- Purpose: keep the bearing pair of a vertical ball screw in its seat.
- Datum: the screw's axis on the top face of the plate that holds the bearings.
- The seat is 28 mm in diameter. The upper bearing's top lies 2 mm below the face. Its inner ring, up to 17.1 mm across, turns; only the outer ring may be touched.
- The screw above the bearings is 16 mm thick and turns.
- The plate has four M4 threads, 10 mm deep, on a 40 mm circle, at 45° to its edges.
- A column's corner stands 27 mm from the axis.
- Load: 750 N upward from the screw. The bearings' widths vary slightly, and they must still be held without play.
- Clean, lightly greased. 150 a year.

To hold the bearings whatever their exact width, the cap must press on the outer ring and on nothing else. Its spigot is 2.5 mm long for a 2 mm recess, so the flange stands 0.5 mm clear of the plate and all of the screws' force goes into the ring.

The spigot is 27.96 mm across and centres itself in the seat. The 23 mm bore leaves, between the chamfers, a face 1.5 mm wide to press with, clears the turning inner ring by 3 mm and the screw by 3.5 mm.

The flange is 50 mm across, which covers the M4 heads on their 40 mm circle and passes the column by 2 mm. It is 6 mm thick, because it bridges the gap between screws and spigot. The 750 N comes to under 190 N a screw, but the flange stands clear, so the screws' tightening bends it too. At the 3 N m usual for M4 they would pull about 3.75 kN each, 15 kN in all, 7.3 mm outside the pressing face: 15 000 x 7.3 / 2π = 17 400 N mm on a section of 9 x 6² / 6 = 54 mm³ across the holes, or some 320 MPa, and 6061-T6 yields at about 276. They are therefore tightened to 1 N m and secured with threadlocker. That gives 5 kN in all, over six times the load, and about 110 MPa, for which 6061 is enough. All its faces are round, so it is turned from bar and then drilled.

The part in CadQuery (millimetres):

```python
"""Screw bearing cap. Origin: the screw's axis on the flange's underside, 0.5 above the plate's top face; the spigot points down."""

import cadquery as cq

CLEAR = {3: 3.4, 4: 4.5, 5: 5.5, 6: 6.6, 8: 9.0}
LEAD_IN = 0.5  # chamfer of every seat and spigot
SLIP = 0.04  # play of a pilot, taken off the shaft
B7001 = dict(bore=12, d=28, w=8, split=17.1)
RETAINER_SPIGOT = 2.5
SCREW_CAP = dict(d=50, t=6, seat=B7001["d"], bore=23, circle=40, m=4)

cap = SCREW_CAP

spigot = (
    cq.Workplane("XY")
    .circle((cap["seat"] - SLIP) / 2)
    .extrude(-RETAINER_SPIGOT)
    .edges("<Z")
    .chamfer(LEAD_IN)
)

flange = (
    cq.Workplane("XY")
    .circle(cap["d"] / 2)
    .extrude(cap["t"])
    .edges("%CIRCLE")
    .chamfer(LEAD_IN)
)

result = (
    flange.union(spigot)
    .faces(">Z")
    .workplane(origin=(0, 0, 0))
    .hole(cap["bore"])
    .edges(cq.selectors.RadiusNthSelector(0))
    .chamfer(LEAD_IN)
    .faces(">Z")
    .workplane(origin=(0, 0, 0))
    .polarArray(cap["circle"] / 2, 45, 360, 4)
    .hole(CLEAR[cap["m"]])
)
```
